Inside the hood of a shaking water bath, a gearmotor's crank and link push a crosshead to and fro on two rods. This bracket holds motor and rods in line on the hood's floor.

Datum: hood centreline, outer face of the hood's front, deck top; x right, y back, z up.
- Floor: top at z 1.5, flat from y 3 to 94; M4 screws come up at x 60 and 78, y 20 and 64.
- Motor: 2.3 kg, 127 mm long, flange face at x 44, body to the left. Shaft at y 64, z 52, in a 34 mm pilot. M5 threads at y 15.75 and 82.25, z 18.75 and 85.25.
- Rods: y 9 to 89, at x 95, z 36 and 68, ends tapped M4.
- Crosshead: x 85 to 105, z 27 to 77, 50 mm long; its 20.8 mm travel takes it from y 10.6 to 81.4.
- A sliding shutter starts at x 102.5.

Rated torque is 1.2 N m, on a 10.4 mm crank. The air is humid. 300 a year.

The crank works smoothly only if the shaft stays square to the rods, so one sheet carries both. It is 3 mm DC01 steel, laser-cut, folded and zinc-plated.

The motor hangs from an upright plate 84 mm wide. With its weight taken at mid-length, 23 N x 64 mm = 1,470 N mm bends that plate. At the lower screw holes 73 mm of width is left, so the stress is 1,470 / (73 x 3²/6) = 13 MPa. A 34.5 mm hole centres the motor's pilot, with 0.25 mm a side.

Two upright ears, 14 mm wide, stand 80 mm apart inside, exactly a rod's length. Each rod is clamped between them by a screw at each end. The 50 mm crosshead needs 70.8 mm with its travel, so it never reaches an ear.

A neck 68 mm long joins the ears' strip to the foot and stops short of the ears' bends, so they fold freely. The strip ends at x 102, 0.5 mm from the shutter. Holes for four pressed-in M4 nuts take the floor screws.

The part in CadQuery (millimetres):

```python
"""Drive bracket."""

import cadquery as cq

HEAVY = 1.5
PLATE = 3
CLEAR, CLINCH = 4.5, 5.4  # holes for an M4 screw and for its self-clinching nut
HOOD_D = 98
LINK_T = 5
LINK_X = 77
MOTOR_X, MOTOR_Y, SHAFT_H, SHAFT_OFFSET, MOTOR_HOLES = 44, 49, 52, 15, 66.5  # 80 mm gearhead flange, holes on 94
SHAFT_Y = MOTOR_Y + SHAFT_OFFSET
COLLAR = 3
HEAD_W = 20
HEAD_X = LINK_X + LINK_T + COLLAR
ROD_L = 80
ROD_GAP = 32
ROD_X = HEAD_X + HEAD_W / 2
BRACKET_SCREWS = [(x, y) for x in (60, 78) for y in (20, 64)]


def bore(body, plane, points, d, depth=PLATE):
    """Cuts round holes to that depth on both sides of the plane."""
    return body.cut(plane.pushPoints(points).circle(d / 2).extrude(depth, both=True))


def row(count, pitch):
    return [(i - (count - 1) / 2) * pitch for i in range(count)]


MOTOR_SCREWS = [(MOTOR_Y + y, SHAFT_H + z) for y in row(2, MOTOR_HOLES) for z in row(2, MOTOR_HOLES)]
ROD_HEIGHTS = [SHAFT_H + z for z in row(2, ROD_GAP)]

front, rear, top = MOTOR_Y - ROD_L / 2 - PLATE, MOTOR_Y + ROD_L / 2 + PLATE, ROD_HEIGHTS[1] + 8

# Motor plate and floor
motor_plate = (
    cq.Workplane("XZ", origin=(0, MOTOR_Y, 0))
    .polyline([
        (MOTOR_X, SHAFT_H + 40),
        (MOTOR_X, HEAVY),
        (ROD_X - 11, HEAVY),
        (ROD_X - 11, HEAVY + PLATE),
        (MOTOR_X + PLATE, HEAVY + PLATE),
        (MOTOR_X + PLATE, SHAFT_H + 40),
    ])
    .close()
    .extrude(42, both=True)
    .edges(cq.selectors.NearestToPointSelector((MOTOR_X, MOTOR_Y, HEAVY)))
    .fillet(2 * PLATE)
    .edges(cq.selectors.NearestToPointSelector((MOTOR_X + PLATE, MOTOR_Y, HEAVY + PLATE)))
    .fillet(PLATE)
)

# Neck between the floor and the rod holder
neck = cq.Workplane("XY", origin=(ROD_X - 7, MOTOR_Y, HEAVY)).rect(8, ROD_L - 4 * PLATE).extrude(PLATE)

# Rod holder, with an ear at each end
rod_holder = (
    cq.Workplane("YZ", origin=(ROD_X, 0, 0))
    .polyline([
        (front, top),
        (front, HEAVY),
        (rear, HEAVY),
        (rear, top),
        (rear - PLATE, top),
        (rear - PLATE, HEAVY + PLATE),
        (front + PLATE, HEAVY + PLATE),
        (front + PLATE, top),
    ])
    .close()
    .extrude(7, both=True)
    .edges("|X").edges("<<Z[-2]").fillet(PLATE)
    .edges("|X").edges("<Z").fillet(2 * PLATE)
)

bracket = motor_plate.union(neck).union(rod_holder)
bracket = bore(bracket, cq.Workplane("YZ", origin=(MOTOR_X, 0, 0)), [(SHAFT_Y, SHAFT_H)], 34.5)
bracket = bore(bracket, cq.Workplane("YZ", origin=(MOTOR_X, 0, 0)), MOTOR_SCREWS, 5.5)
bracket = bore(bracket, cq.Workplane("XZ"), [(ROD_X, z) for z in ROD_HEIGHTS], CLEAR, HOOD_D)
bracket = bore(bracket, cq.Workplane("XY", origin=(0, 0, HEAVY)), BRACKET_SCREWS, CLINCH)

result = bracket
```
